An emergency stop button has to stand behind each side edge of a photo booth's screen, facing sideways. Design its housing; 400 a year.

Measured from the screen's flat back and its side edge:
- Fixing: two M4 nuts in the back, 63.5 in from the edge, 90 apart vertically. Midway between them the leads come through a grommet.
- Button: 22 mm thread. Its 40 mm head stands 39 off its seat, and its contacts reach 47 behind the seat and are 38 across.
- The head must project 10.5 past the screen's edge, so that a flat palm trips it.
- Fingers need at least 20 between head and screen to twist it free.
- A slap of 100 N along the button must not shift it.
- ISO 13850 applies.
- No live parts within reach.

To project 10.5, the button's seat must lie 28.5 inside the screen's edge, which is 35 outboard of the nuts. A box 70 long, centred on the nuts, puts its end wall exactly there.

I bend it from 2 mm DC01 as a pan on two feet, open towards the screen, so the screen's back closes it over the contacts and the grommet, but for a 4 mm slit at each end that no finger enters. The 47 mm of contacts fit its length.

The button's hole is 22.4, to allow for the coat, and 42 above the screen's back. With a head of 20 radius that leaves 22 for fingers. The box is 68 high, which clears the contacts.

The slap tips the hood about its inner end: 100 x 42 = 4.2 N m, over 33 mm, is 128 N, shared by two M4 screws. Their 5.5 mm holes let the hood be lined up.

Powder coat is yellow, the background that the standard asks for behind a red head.

CAD program (CadQuery, mm):

```python
"""Stop hood. A pan on two feet, its outside on z = 0 and its feet up, against the screen's back at z = 68. The nuts are at x = 0; the button sits in the wall at +x."""

import math

import cadquery as cq

DECK_T = 2
CLEAR = {3: 3.4, 4: 4.5, 5: 5.5, 6: 6.6, 8: 9}
COATED_PLAY = 0.4  # of a fitting in a powder-coated hole
STOP_D = 22
STOP_STAND = 42
HOOD_L, HOOD_W, HOOD_H, HOOD_FOOT, HOOD_HOLES = 70, 70, 68, 18, 90
UP = (0, 0, 1)
ON = (True, True, False)


def flange(reach, length, height, t, turn=0, lap=0):
    """A wall bent up square, on an inside radius t, from a sheet that lies on z = 0. Its outside is at x = reach before the turn; above the bend it is lap longer at each end."""
    r = t
    outer = r + t
    x = reach - outer
    k = math.sqrt(0.5)
    bend = (
        cq.Workplane("XZ")
        .moveTo(x, 0)
        .threePointArc((x + k * outer, outer - k * outer), (reach, outer))
        .lineTo(reach - t, outer)
        .threePointArc((x + k * r, outer - k * r), (x, t))
        .close()
        .extrude(length / 2, both=True)
    )
    wall = cq.Workplane("XY", origin=(reach - t / 2, 0, outer)).box(
        t, length + 2 * lap, height - outer, centered=ON
    )
    return bend.union(wall).rotate((0, 0, 0), UP, turn)


def box_tray(w, d, h, t):
    """A pan with four walls that close to 0.3 at the corners."""
    tray = cq.Workplane("XY").box(w - 4 * t, d - 4 * t, t, centered=ON)
    for turn, reach, length in ((0, w, d), (90, d, w), (180, w, d), (270, d, w)):
        tray = tray.union(flange(reach / 2, length - 4 * t, h, t, turn, lap=t - 0.2))
    return tray


t = DECK_T
hood = box_tray(HOOD_L, HOOD_W, HOOD_H - 2 * t, t)
foot = flange(HOOD_H, HOOD_L - 2 * t - 0.4, HOOD_FOOT + t, t)
for s in (-1, 1):
    plane = cq.Plane(origin=(0, s * (HOOD_W / 2 - t), 0), xDir=UP, normal=(0, s, 0))
    hood = hood.union(cq.Workplane(obj=foot.val().moved(cq.Location(plane))))
hood = hood.edges("|Z and (<Y or >Y)").fillet(5)

nut_holes = (
    cq.Workplane("XY", origin=(0, 0, HOOD_H))
    .pushPoints([(0, s * HOOD_HOLES / 2) for s in (-1, 1)])
    .circle((CLEAR[4] + 1) / 2)
    .extrude(6, both=True)
)
stop_hole = (
    cq.Workplane("YZ", origin=(HOOD_L / 2, 0, HOOD_H - STOP_STAND))
    .circle((STOP_D + COATED_PLAY) / 2)
    .extrude(6, both=True)
)

result = hood.cut(nut_holes).cut(stop_hole)
```
